Housing under a quadcopter's deck, whose underside is z = 18.1 (floor z = 0, centre axis x = y = 0, front -y). Stay above z = 3.

- Cell: 22.5 x 20 x 7 mm plus 4 mm of protection board, 1 mm soft pad on top; enters from +x.
- Door: from x = 13.2. Two T-hooks lie in the floor, z = 5.2 to 6.2, at y = ±6: heads 1.4 x 5.2 mm from x = 8.8, rising to z = 7.6 to stop the cell, necks 2.8 mm.
- Screws: 1.4 mm, upward, radius 19.4 on the diagonals.
- Control board: in an opening of the deck, underside z = 18.1; rests at (±5.6, 11.4), (±2.4, -12.5). Its switch hangs to z = 14.6 at x = -11.6; the 2 mm lever travels 2 mm through the -x wall, between lamps at y = ±5.9.
- Micro-USB receptacle: collar 9.6 x 0.9 x 4 mm, outer face y = 16, centre z = 13.7, pushed with 35 N. A tongue of the deck, 7.5 mm wide and down to z = 15, keeps it from lifting.
- Receiver: 5 x 2.8 mm, enters from -y at x = -5.05, top z = 6.8.
- Lamp: 3 mm, shines down at (0, -11.9).

Falls: 1 m. 200,000 yearly.

Falls and low weight point to PP, moulded with 1 mm walls. A round belly makes room for the lamp and the receiver's leads.

Two bars cross above the cell from z = 13.9. The cell's top is at 13.2, so the pad is lightly squeezed and the cell can't rise to the switch at 14.6. The floor is open under each bar, so the mould forms its underside without a slide. A ramp on each bar leads the cell in.

At the back, a boss holds the receptacle. Its collar drops in from above against two ribs rooted in the boss's side walls. Half of 35 N, 0.7 mm from its root, brings each rib to some 27 MPa, near PP's limit: to be tested.

The receiver presses into a pocket 2.4 mm deep with crush ribs; this needs the only slide. Ribs inside guide the cell and rise to carry the board. Ears 1 mm thick take the screws, and notches in the top edge let out lever and lamplight.

The part in CadQuery (millimetres):

```python
"""Battery box."""

import math
import cadquery as cq

WALL = 0.8  # round the receiver's foot
BOX_WALL = 1
DRAFT = 1
RIB_DRAFT = 0.6
SHUT_DRAFT = 3  # where the mould's halves close on each other
CRUSH = 0.2  # on the receiver's width, over its crush ribs
LEAD_IN = 0.3
CORNERS = (45, 135, 225, 315)
DECK_Z = 18.1
LED_D = 3
PORT_RIB = (0.4, 2.2)  # crush ribs: width; the second value isn't used here
BODY_R = 14.6
BOX_Z = 5.2
BOX_W = 23.3
BOX_LEFT = -15.6
BOX_RIGHT = 13.1
BOX_EDGE_R = 0.9
BOX_RIB = (8.2, 1.2, 13)  # x, width, y of its face
MOUTH_FLARE = (1.2, 30)  # inside the open ends of box and door: length, angle
DOOR_RIGHT = 16.1
DOOR_HOOK_Y = 6  # two T-shaped hooks lie in notches of the floor
DOOR_HOOK = (8.8, 1.4, 5.2, 2.4)  # its head: x, length, width, height
DOOR_NECK_W = 2.8
LEDGES = ((-5.6, 11.4), (5.6, 11.4), (-2.4, -12.5), (2.4, -12.5))
GUIDE_Y = 10.4  # ribs beside the cell
BARS = (-8.4, 3)  # x of the bars that hold the cell down, each over a vent
BAR = (1.8, 1.6)  # width, height
BAR_RAMP = 0.5
CHARGE_BOSS = (12.2, 17.2)  # at the back: width, y of its face
STATUS_AT = (-10.7, 5.9)  # a lamp and its window on each side of the switch
SLIDE_FIT = 0.1
CLEAR_D = 1.6
EAR_W = 4
ARM_SCREW_R = 19.4
SCREW_Z = DECK_Z - BOX_WALL
EMITTER_Y = -11.9
USB = (7.5, 5, 2.45)  # shell of a micro-USB B receptacle: width, depth, height
USB_COLLAR = (9.6, 0.9, 4)
USB_Z = 13.7  # a micro-USB plug's grip, 10.6 x 8.5 at most, stays below z = 18.1
LEVER = (2, 5, 1.5)
SWITCH_TRAVEL = 2
RECEIVER = (5, 6.95, 2.8)  # Vishay Minicast
RECEIVER_AT = (-5.05, -13.6, 6.8)  # the edge between its back and its foot
RECEIVER_GRIP = 2.4  # depth of its pocket in the box
CELL = (22.5, 20, 7)
CELL_Z = BOX_Z + BOX_WALL
PAD = (17, 15, 1)  # stuck on the cell; the bars squeeze it to 0.7, which is also the room for swelling
BAR_Z = CELL_Z + CELL[2] + 0.7 * PAD[2]


def lean(height, angle=DRAFT):
    return height * math.tan(math.radians(angle))


def box_outline(inset, right, z):
    """Plan of the battery bay, with its round belly and the boss for the USB receptacle."""
    left, side, corner = BOX_LEFT + inset, BOX_W / 2 - inset, 1.6 - inset
    boss_x, boss_y, boss_corner = CHARGE_BOSS[0] / 2 - inset, CHARGE_BOSS[1] - inset, 1.4 - inset
    belly = BODY_R + 0.2 - inset
    belly_x = math.sqrt(belly**2 - side**2)
    boss_foot = math.sqrt(belly**2 - boss_x**2)
    return (
        cq.Workplane("XY", origin=(0, 0, z))
        .moveTo(left, side - corner)
        .radiusArc((left + corner, side), corner)
        .lineTo(-belly_x, side)
        .radiusArc((-boss_x, boss_foot), belly)
        .lineTo(-boss_x, boss_y - boss_corner)
        .radiusArc((-boss_x + boss_corner, boss_y), boss_corner)
        .lineTo(boss_x - boss_corner, boss_y)
        .radiusArc((boss_x, boss_y - boss_corner), boss_corner)
        .lineTo(boss_x, boss_foot)
        .radiusArc((belly_x, side), belly)
        .lineTo(right, side)
        .lineTo(right, -side)
        .lineTo(belly_x, -side)
        .radiusArc((-belly_x, -side), belly)
        .lineTo(left + corner, -side)
        .radiusArc((left, -side + corner), corner)
        .close()
        .val()
    )


def box_body(inset, right, bottom):
    """The box's plan, drafted from the deck down."""
    slope = lean(DECK_Z - bottom)
    outlines = [box_outline(inset, right, DECK_Z), box_outline(inset + slope, right - slope, bottom)]
    return cq.Workplane(obj=cq.Solid.makeLoft(outlines, True))


def box_notches():
    """Openings in the box's top edge for the switch's lever, the two lamps and the USB receptacle"""
    usb_depth = DECK_Z - USB_Z + USB[2] / 2
    openings = [(180, -BOX_LEFT, 0, LEVER[0] + SWITCH_TRAVEL + 1.4, 2.8), *[(180, -BOX_LEFT, s * STATUS_AT[1], 2, 2.8) for s in (-1, 1)],
                (90, CHARGE_BOSS[1], 0, USB[0] + SLIDE_FIT + 2 * lean(usb_depth, SHUT_DRAFT), usb_depth)]
    notches = cq.Workplane("XY")
    for angle, face, aside, width, depth in openings:
        top, foot = width / 2, width / 2 - lean(depth, SHUT_DRAFT)
        notch = (
            cq.Workplane("YZ", origin=(face - BOX_WALL - 0.5, 0, 0))
            .polyline([(aside - top, DECK_Z), (aside - foot, DECK_Z - depth), (aside + foot, DECK_Z - depth), (aside + top, DECK_Z)])
            .close()
            .extrude(3)
            .rotate((0, 0, 0), (0, 0, 1), angle)
        )
        notches = notches.add(notch)
    return notches.combine()


def flared_mouth(end, way, reach):
    """The room in an open end of the battery bay, and as far as reach beyond it; the side walls' inner edges lean apart toward the deck."""
    length, angle = MOUTH_FLARE
    foot = BOX_W / 2 - BOX_WALL - lean(DECK_Z - CELL_Z) + 0.05
    outlines = []
    for z in (CELL_Z, DECK_Z):
        x, spread = end - way * lean(DECK_Z - z), lean(z - CELL_Z, SHUT_DRAFT)
        side = [(x - way * length, foot + spread - lean(length, angle)), (x, foot + spread), (end + way * (reach + spread), foot + spread)]
        points = [(u, -v, z) for u, v in side] + [(u, v, z) for u, v in side[::-1]]
        outlines.append(cq.Wire.makePolygon(points, close=True))
    return cq.Workplane(obj=cq.Solid.makeLoft(outlines, True))


def box_mouth():
    return flared_mouth(BOX_RIGHT, 1, DOOR_RIGHT - BOX_RIGHT)


def vent_width(z):
    """Of the room under a bar, and of the posts at its ends."""
    return BAR[0] + 0.2 + 2 * lean(BAR_Z + BAR_RAMP - z, SHUT_DRAFT)


def bar_vents():
    """The room under each bar, down through the floor; it leaves a ramp on the side from which the cell comes."""
    low, high, reach = BOX_Z - BOX_WALL, BAR_Z + BAR_RAMP, GUIDE_Y + 0.2
    foot, shoulder, crest = [vent_width(z) / 2 for z in (low, BAR_Z, high)]
    profile = [(-foot, low), (foot, low), (crest, high), (crest - 1.6 * BAR_RAMP, BAR_Z), (-shoulder, BAR_Z)]
    vents = cq.Workplane("XZ")
    for x in BARS:
        vents = vents.polyline([(x + u, v) for u, v in profile]).close()
    top = reach - lean(DECK_Z - low, RIB_DRAFT)
    room = (
        cq.Workplane("YZ")
        .polyline([(-reach, low), (reach, low), (top, DECK_Z), (-top, DECK_Z)])
        .close()
        .extrude(BOX_W, both=True)
    )
    return vents.extrude(BOX_W, both=True).intersect(room)


def receiver_pocket():
    """Seat of a Minicast receiver between crush ribs, open toward -y; behind its shoulder a ramp leads plug and wires up into the box."""
    width, _, thick = RECEIVER
    x, y, top = RECEIVER_AT
    seat = (
        cq.Workplane("XZ", origin=(x, y, top - thick / 2))
        .rect(width + SLIDE_FIT, thick + SLIDE_FIT)
        .extrude(RECEIVER_GRIP)
    )
    rib_length = RECEIVER_GRIP - 2 * LEAD_IN
    ribs = (
        cq.Workplane("XY", origin=(x, y - rib_length / 2, top - thick / 2))
        .pushPoints([(s * (width - CRUSH + 1) / 2, 0) for s in (-1, 1)])
        .box(1, rib_length, PORT_RIB[0])
    )
    low, high = top - thick + 0.5, top + SLIDE_FIT / 2
    ramp = (
        cq.Workplane("YZ", origin=(x, 0, 0))
        .polyline([(y, low), (-GUIDE_Y - CELL_Z + low, low), (-GUIDE_Y, CELL_Z), (-GUIDE_Y, high), (y, high)])
        .close()
        .extrude(width / 2 - 0.35, both=True)
    )
    return seat.cut(ribs).union(ramp)


def door_hooks(play=0.0):
    """Room of the two T-shaped hooks at the door's foot."""
    x, length, width, _ = DOOR_HOOK
    places = [(x - play, s * DOOR_HOOK_Y) for s in (-1, 1)]
    return (
        cq.Workplane("XY", origin=(0, 0, BOX_Z))
        .pushPoints(places)
        .box(length + 2 * play, width + 2 * play, BOX_WALL, centered=(False, True, False))
        .pushPoints(places)
        .box(BOX_RIGHT + BOX_WALL - x, DOOR_NECK_W + 2 * play, BOX_WALL, centered=(False, True, False))
    )


USB_FACE = CHARGE_BOSS[1] - 0.1
USB_COLLAR_Y = USB_FACE - BOX_WALL - SLIDE_FIT  # its outer face

rib_x, rib_w, rib_y = BOX_RIB

# round the receiver's foot
x, y, top = RECEIVER_AT
low, high = top - RECEIVER[2] - WALL, top + WALL
holder = (
    cq.Workplane("YZ", origin=(x, 0, 0))
    .polyline([(y - RECEIVER_GRIP, low), (-GUIDE_Y - 1.6, low), (-GUIDE_Y + 0.8, BOX_Z + 0.4), (-GUIDE_Y + 0.8, high), (y - RECEIVER_GRIP, high)])
    .close()
    .extrude(RECEIVER[0] / 2 + WALL, both=True)
    .edges("|Y")
    .edges("<Z")
    .fillet(WALL)
)

# at each end of a bar
post_h = BAR_Z + BAR[1] - CELL_Z
post = (
    cq.Workplane("XY", origin=(0, 0, CELL_Z))
    .rect(vent_width(CELL_Z), 1)
    .workplane(offset=post_h)
    .rect(vent_width(CELL_Z + post_h), 1 - 2 * lean(post_h, RIB_DRAFT))
    .loft(ruled=True)
)

# upright ribs beside the belly
ribs = (
    cq.Workplane("XY", origin=(0, 0, DECK_Z))
    .rarray(2 * rib_x, 2 * rib_y - 2, 2, 2)
    .rect(rib_w + 0.2, 2)
    .extrude(-(DECK_Z - CELL_Z), taper=RIB_DRAFT)
)

# ears
ears = (
    cq.Workplane("XY", origin=(0, 0, SCREW_Z))
    .polarArray(ARM_SCREW_R - 2.5, CORNERS[0], 360, 4)
    .slot2D(5 + EAR_W, EAR_W)
    .extrude(BOX_WALL)
    .cut(
        cq.Workplane("XY", origin=(BOX_RIGHT - 0.1, 0, SCREW_Z))
        .box(EAR_W, BOX_W + 2 * SLIDE_FIT, BOX_WALL, centered=(False, True, False))
    )
)

# all inside
inside = (
    cq.Workplane("XY", origin=(0, 0, CELL_Z))
    # ribs that guide the cell, carry the board and shield the emitter
    .pushPoints([(u, math.copysign(GUIDE_Y + 2, v)) for u, v in LEDGES])
    .rect(BOX_WALL, 4)
    .extrude(DECK_Z - CELL_Z, taper=RIB_DRAFT)
    # the wall behind the USB receptacle, and the stops of its collar
    .pushPoints([(0, GUIDE_Y + 0.5)])
    .rect(CHARGE_BOSS[0] - BOX_WALL, 1)
    .pushPoints([(s * (USB[0] / 2 + 1), USB_COLLAR_Y - USB_COLLAR[1] - 0.5) for s in (-1, 1)])
    .rect(1.9, 1)
    .extrude(BAR_Z + BAR[1] - CELL_Z, taper=RIB_DRAFT)
)
for bar_x in BARS:
    for s in (-1, 1):
        inside = inside.union(post.translate((bar_x, s * (GUIDE_Y + 0.5), 0)))
    inside = inside.union(
        cq.Workplane("XY", origin=(bar_x, 0, BAR_Z))
        .box(BAR[0], 2 * GUIDE_Y + 1, BAR[1], centered=(True, True, False))
    )
inside = inside.intersect(box_body(BOX_WALL / 2, DOOR_RIGHT, BOX_Z))

screw_holes = (
    cq.Workplane("XY", origin=(0, 0, SCREW_Z))
    .polarArray(ARM_SCREW_R, CORNERS[0], 360, 4)
    .circle(CLEAR_D / 2)
    .extrude(BOX_WALL)
)

# window of the down emitter
window = (
    cq.Workplane("XY", origin=(0, EMITTER_Y, BOX_Z))
    .circle(LED_D / 2 + SLIDE_FIT)
    .extrude(BOX_WALL)
)

box = (
    box_body(0, BOX_RIGHT, BOX_Z)
    .faces("<Z")
    .edges("not >X")
    .fillet(BOX_EDGE_R - 0.2)
    .union(holder)
    .union(ribs)
    .union(ears)
    .cut(box_body(BOX_WALL, DOOR_RIGHT, CELL_Z))
    .union(inside)
    .cut(screw_holes)
    .cut(box_mouth())
    .cut(box_notches())
    .cut(bar_vents())
    .cut(receiver_pocket())
    .cut(door_hooks(SLIDE_FIT))
    .cut(window)
)

result = box
```
